The floor of a small two-wheeled robot's hanging body. It joins the battery box, two motor brackets and two edge rails. 10 a year, for dry rooms; cost matters more than looks.

Datum: the plate's centre, x along the axle.
- Rails run along both long sides. Their flat legs lie under the plate, with 3.3 mm holes at x ±91, y ±31; their upright legs have inner faces at y ±39.5.
- Motor brackets stand on top at both ends, outer faces at x ±116.5, with 3.3 mm holes at x ±104.5 and ±80.5, y 0.
- The battery box, 4.1 N with cells, has 3.2 mm floor holes at x ±36, y 0.
- The wheels' inner faces are at x ±120.
- A hand on a wheel pulls a bracket's outer hole upward with 101 N.
- 0.2 kg of weights may be stuck underneath.

The rails carry the long span, so the plate only has to spread loads between holes. 3 mm MDF, drilled and routed in one set-up, does that cheaply and needs no tool.

It measures 233 × 78 mm. That leaves 3.5 mm to each wheel and 0.5 mm to each rail, so the rails can be pressed inward before they are fixed.

The eight rail and bracket holes are 3.5 mm, a little over the metal's 3.3, so that 3.2 mm rivets still pass when the holes are slightly out of line. The two box holes are 3.2 mm for M3 screws.

The hard case is the 101 N pull. Under an 8 mm washer it presses the MDF with about 2.6 MPa. Along the line of the rail holes it bends the plate with 101 × 13.5 / 106 mm³ = 13 MPa, under half of what MDF usually bears. Between the two rails the pull bends it more: 101 × 62 / 4 / 54 mm³ = 29 MPa, if the last 43 mm of the plate, less the two holes there, share it. MDF usually bears 30 to 40 MPa, so little is left, and one plate should be loaded as a test.

The part in FreeCAD (millimetres):

```python
"""Base plate. The origin is the centre of its underside."""

import FreeCAD as App
import Part
from FreeCAD import Vector

CRADLE_L = 233
CRADLE_W = 82
ANGLE_T = 1.5
PLATE_T, PLATE_PLAY, PLATE_HOLE = 3, 0.5, 3.5
PLATE_W = CRADLE_W - 2 * (ANGLE_T + PLATE_PLAY)
ANGLE_RIVET_X, ANGLE_RIVET_Y = 91, 31
FOOT_RIVETS = (12, 36)  # from the motor bracket's outer face
ANGLE_RIVETS = [(i * ANGLE_RIVET_X, j * ANGLE_RIVET_Y) for j in (-1, 1) for i in (-1, 1)]
UPRIGHT_RIVETS = [(i * (CRADLE_L / 2 - s), 0) for i in (-1, 1) for s in FOOT_RIVETS]
CELL_PITCH = 36
FLOOR_SCREWS, FLOOR_HOLE = [(-CELL_PITCH, 0), (CELL_PITCH, 0)], 3.2

plate = Part.makeBox(CRADLE_L, PLATE_W, PLATE_T, Vector(-CRADLE_L / 2, -PLATE_W / 2, 0))
holes = [Part.makeCylinder(PLATE_HOLE / 2, PLATE_T + 2, Vector(x, y, -1))
         for x, y in ANGLE_RIVETS + UPRIGHT_RIVETS]
holes += [Part.makeCylinder(FLOOR_HOLE / 2, PLATE_T + 2, Vector(x, y, -1))
          for x, y in FLOOR_SCREWS]

result = plate.cut(holes)
Part.show(result)
```
